- Drives a spinning mop pad from a worm. Turned backward, it must raise the pad 8 mm; forward, it must drive the pad while it floats up and down, to 2 mm below floor level.
- Datum: the pad's vertical axis, heights from the floor. Forward is anticlockwise seen from above.
- Worm: brass, one start, module 0.7, 10 mm pitch diameter, axis 21.8 mm aside at z 35. Ratio 48:1.
- Lower bearing: 12 x 21 x 5, z 25.5 to 30.5.
- Pad shaft: steel, 8 mm, with a 2 x 12 mm cross pin, at z 48 when raised. A brake holds the shaft back with 35 mN m.
- A cap with a tapered 14.14 mm bore is pressed on from above, z 37.5 to 51.5.
- Housing: 18.4 mm radius round the wheel.
- Torque 0.17 N m, 0.6 at stall; 170 rpm. Spring and pad weigh about 3.3 N when raised.
- Greased; 60,000 a year.

Lift and drive both pass through the cross pin, so I build the cam into the wheel's own spindle. The 8.15 mm bore guides the shaft, and two helical faces in the wall, half a turn apart, carry the pin's ends.

The helix has a lead of 28.8 mm, so 100° of turn lift 8 mm; it runs on to 125° for the 2 mm below floor level. Raising 3.3 N takes 3.3 x 28.8/2π = 15 mN m, about 20 with friction, so the brake's 35 is enough. A flatter helix would need less, but more turn. Each helix ends in an upright face. Forward, these faces push the pin round and let it slide up and down, but not freely. It bears on them at the bore's edge, 4.1 mm out, so 0.17 N m presses with 0.17/0.0041 = 41 N, and a friction of 0.15 holds the pin with 6 N, more than the 3.3 N of spring and pad. The pad sinks into a hollow only once it rubs less there and the torque falls below 3.3 x 4.1/0.15 = 90 mN m, or lower still as the spring slackens. This has to be tried with a wet pad before the mould is cut.

Acetal runs well on brass and steel. The rim is 5 mm wide; at stall its teeth see 0.6 N m/16.8 mm = 36 N, about 25 MPa at the root if the load spreads over the width. The teeth are straight, so they touch the worm near their middle first and have to wear in. The spindle tapers by 1.2° for the press fit of the cap, which closes the cam from outside. All faces open upward or downward, so the mould needs no slides.

CAD program (FreeCAD, mm):

```python
"""Left worm wheel."""

import math
import FreeCAD as App
import Part
from FreeCAD import Vector

PAD_LIFT = 8
PAD_SPLIT = 35
WORM_MODULE = 0.7
WORM_TEETH = 48
PAD_SHAFT_D = 8
PAD_PIN_Z = 48
CAM_TURN = 100
CAM_END = 125
PAD_BEARINGS, SPINDLE_FOOT, SPINDLE_DRAFT = (25.5, 53.5), 25.9, 1.2


def polar(r, angle):
    return Vector(r * math.cos(math.radians(angle)), r * math.sin(math.radians(angle)), 0)


def teeth(module, count, backlash):
    """Involute teeth of 20 degrees, one of them centred on +x."""
    slope, pitch = math.radians(20), module * count / 2
    base, tip, root = pitch * math.cos(slope), pitch + module, pitch - module * 1.25
    roll = lambda a: math.tan(a) - a
    half = lambda r: math.degrees((math.pi / 2 - backlash / module) / count + roll(slope) - roll(math.acos(base / r)))
    flank = (root, (root + tip) / 2 - 0.1 * module, tip)
    edges = []
    for k in range(count):
        mid = 360 * k / count
        up, down = [polar(r, mid - half(r)) for r in flank], [polar(r, mid + half(r)) for r in flank[::-1]]
        edges += [
            Part.Arc(*up).toShape(),
            Part.LineSegment(up[2], down[0]).toShape(),
            Part.Arc(*down).toShape(),
            Part.LineSegment(down[2], polar(root, mid + 360 / count - half(root))).toShape(),
        ]
    return Part.Face(Part.Wire(edges))


def block(d, start, end):
    """Feature: a straight extrusion."""
    return Part.makeCylinder(d / 2, end - start, Vector(0, 0, start))


def pad(d, start, end, draft):
    """Feature: an extrusion with draft."""
    height = abs(end - start)
    return Part.makeCone(d / 2, d / 2 - height * math.tan(math.radians(draft)), height,
                         Vector(0, 0, start), Vector(0, 0, end - start))


def waisted_bore(d, start, waist, end):
    """Feature: a bore that two core pins make; it is d where they meet."""
    return [pad(d, waist, mouth, -0.7) for mouth in (start, end)]


def gear_wheel(module, count, z0, z1, hub, backlash):
    """Feature: a toothed rim on a web in its middle."""
    wheel = teeth(module, count, backlash).extrude(Vector(0, 0, z1 - z0))
    wheel.translate(Vector(0, 0, z0))
    groove_d, middle = module * (count - 2.5) - 4, (z0 + z1) / 2
    for start, end in ((z0, middle - 1), (middle + 1, z1)):
        wheel = wheel.cut(block(groove_d, start, end).cut(block(hub, start, end)))
    return wheel


def cam_ramp(rise, spare):
    """The room over each of the two helical faces that the cross pin runs on, rise above the pin's path."""
    lead, start, sweep = PAD_LIFT * 360 / CAM_TURN, -CAM_END - spare, CAM_END + 2 * spare
    z = PAD_PIN_Z + rise + lead * start / 360
    inner, outer = [Part.makeHelix(lead, lead * sweep / 360, r).Edges[0].Curve for r in (3.5, 7.6)]
    room = inner.makeRuledSurface(outer).toShape().extrude(Vector(0, 0, 20))
    room.translate(Vector(0, 0, z))
    return [room.rotated(Vector(0, 0, 0), Vector(0, 0, 1), start + k) for k in (0, 180)]


def make_left_worm_wheel():
    """Wheel and spindle in one. Backward, its two helices lift the cross pin; forward, their upright ends drive it, and it floats up and down them."""
    seat, bore = PAD_BEARINGS[0], PAD_SHAFT_D + 0.15
    wheel = gear_wheel(WORM_MODULE, WORM_TEETH, PAD_SPLIT - 2.5, PAD_SPLIT + 2.5, 13, 0.15)
    wheel = wheel.multiFuse([
        block(12.02, seat + 2, seat + 5),
        pad(12.02, seat + 2, SPINDLE_FOOT, 4),
        pad(14.4, PAD_SPLIT - 1, seat + 5, 4),
        pad(14.26, PAD_SPLIT + 1, PAD_PIN_Z + 3.5, SPINDLE_DRAFT),
    ]).removeSplitter()
    for tool in waisted_bore(bore, seat, PAD_SPLIT, PAD_PIN_Z + 4) + cam_ramp(-1.52, 14):
        wheel = wheel.cut(tool)
    return wheel.removeSplitter()


result = make_left_worm_wheel()
Part.show(result)
```
